- Job: one of a pair of plates that anchor the foot of a push rod to a cross beam in a stair-climbing trolley. The rod swings down a pair of support wheels.
- Datum: centre of the beam, a 40 mm square steel tube with a 5 mm wall and 6 mm outside corner radii. The plate stands on the beam's rear face.
- Pin: 15.75 mm diameter in a 16 mm hole, 56 mm behind the datum and 52 mm above it. The play takes up what the pair moves in welding.
- The rod's eye is 26 mm wide with a 15 mm outside radius; the pair stands 27 mm apart.
- The rod points forward over the beam and swings from level to 6 degrees downward.
- Its gear case is 64 mm wide, so it crosses the plates' planes. It lies 17 to 61 mm from the pin along the rod, from 24 mm below the rod's line to 32 mm above, with 18 mm corner radii.
- Load: 8 kN along the rod, shared by the pair.
- Damp, dirty surroundings. 1,200 a year.

The pin sits high and behind the beam, while the gear case fills the direct path between them. The plate therefore leaves the beam's rear face, passes behind the case and rises to the pin. A 19 mm radius hollow in its front edge leaves about 1 mm to the case as it swings.

I use 8 mm S355 plate, laser cut. Each plate takes 4 kN. The plate's foot is 35 mm tall, but the beam's rounded corners leave it only 28 mm of flat face. The middle of that lies 52 mm below the pin, so bending is 4,000 N × 0.052 m = 208 N m. On an 8 × 28 mm section that gives 199 MPa, plus 18 MPa direct pull: 217 MPa, against a yield of 355 MPa. The fillet weld down each side needs a 4 mm throat to match that section.

A 16 mm radius round the pin leaves 8 mm of metal beside the hole. Pin pressure is 4,000 / (15.75 × 8) = 32 MPa. The hole is reamed before welding, and the pair is welded on a gauge pin so that both holes stay in line. Powder coat protects the plate.

The part in FreeCAD (millimetres):

```python
"""Support foot lug. Its front is hollowed for the swing of the rod's gear case.

x runs rearward and y up in the trolley, whose tail is a ramp that rises rearward at 40 degrees from an axle at KNEE.
The beam lies square to that ramp, with its centre at TAIL_BEAM_AT along and above it, which is (194.9, -43.2) here.
The brief's "behind" and "above" run along the ramp and square to it.
"""

import FreeCAD as App
import Part
from FreeCAD import Vector
from math import asin, atan2, copysign, cos, dist, radians, sin, tau

KNEE = (95, -114)
RAMP_ANGLE = 40
PLATE_T = 8
TAIL_BEAM_AT = (122, -10)
TAIL_BEAM = 40
SUPPORT_FOOT_AT = (178, 42)  # along and above the ramp
PIN_D = 16
LUG_R = 16


def turned(point, angle, about=(0, 0)):
    """A point turned in its plane, from an origin at about."""
    c, s = cos(radians(angle)), sin(radians(angle))
    return (about[0] + point[0] * c - point[1] * s, about[1] + point[0] * s + point[1] * c, *point[2:])


def ramp(along, above, *radius):
    """A place on the rear ramp, measured from the knee axle."""
    return turned((along, above, *radius), RAMP_ANGLE, KNEE)


def passing(c, heading):
    """The point where a band with this heading touches circle c."""
    return Vector(c[0] + c[2] * sin(heading), c[1] - c[2] * cos(heading), 0)


def tangent(a, b):
    """The straight from circle a to circle b, each (x, y, r) and passed on its left if r is negative: both ends and the heading."""
    heading = atan2(b[1] - a[1], b[0] - a[0]) - asin((b[2] - a[2]) / dist(a[:2], b[:2]))
    return passing(a, heading), passing(b, heading), heading


def wrap(rounds):
    """The face inside a band that is laid anticlockwise round circles (x, y, r); r = 0 is a corner."""
    nexts = rounds[1:] + rounds[:1]
    runs = [tangent(a, b) for a, b in zip(rounds, nexts)]
    edges = []
    for (start, end, heading), following, c in zip(runs, runs[1:] + runs[:1], nexts):
        edges.append(Part.LineSegment(start, end).toShape())
        if c[2]:
            # the heading grows round a positive radius and falls round a negative one
            turn = (following[2] - heading) % copysign(tau, c[2])
            edges.append(Part.Arc(end, passing(c, heading + turn / 2), following[0]).toShape())
    return Part.Face(Part.Wire(edges))


def holes(plate, d, *places):
    """Through holes along z."""
    for x, y in places:
        plate = plate.cut(Part.makeCylinder(d / 2, PLATE_T + 2, Vector(x, y, -1)))
    return plate


SUPPORT_FOOT = ramp(*SUPPORT_FOOT_AT)


def lug(eye, *foot):
    """A plate for a push rod's pin, standing on the corners in foot. A pair is reamed first, and welded on a gauge pin."""
    face = wrap([(*eye, LUG_R), *((*corner, 0)[:3] for corner in foot)])
    return holes(face.extrude(Vector(0, 0, PLATE_T)), PIN_D, eye)


along, above = (v + TAIL_BEAM / 2 for v in TAIL_BEAM_AT)

result = lug(SUPPORT_FOOT, ramp(along + 3, above + 20, -19), ramp(along, above - 1), ramp(along, above - TAIL_BEAM + 4), ramp(along + 30, above - TAIL_BEAM + 4), ramp(along + 50, above + 2, 15))
Part.show(result)
```
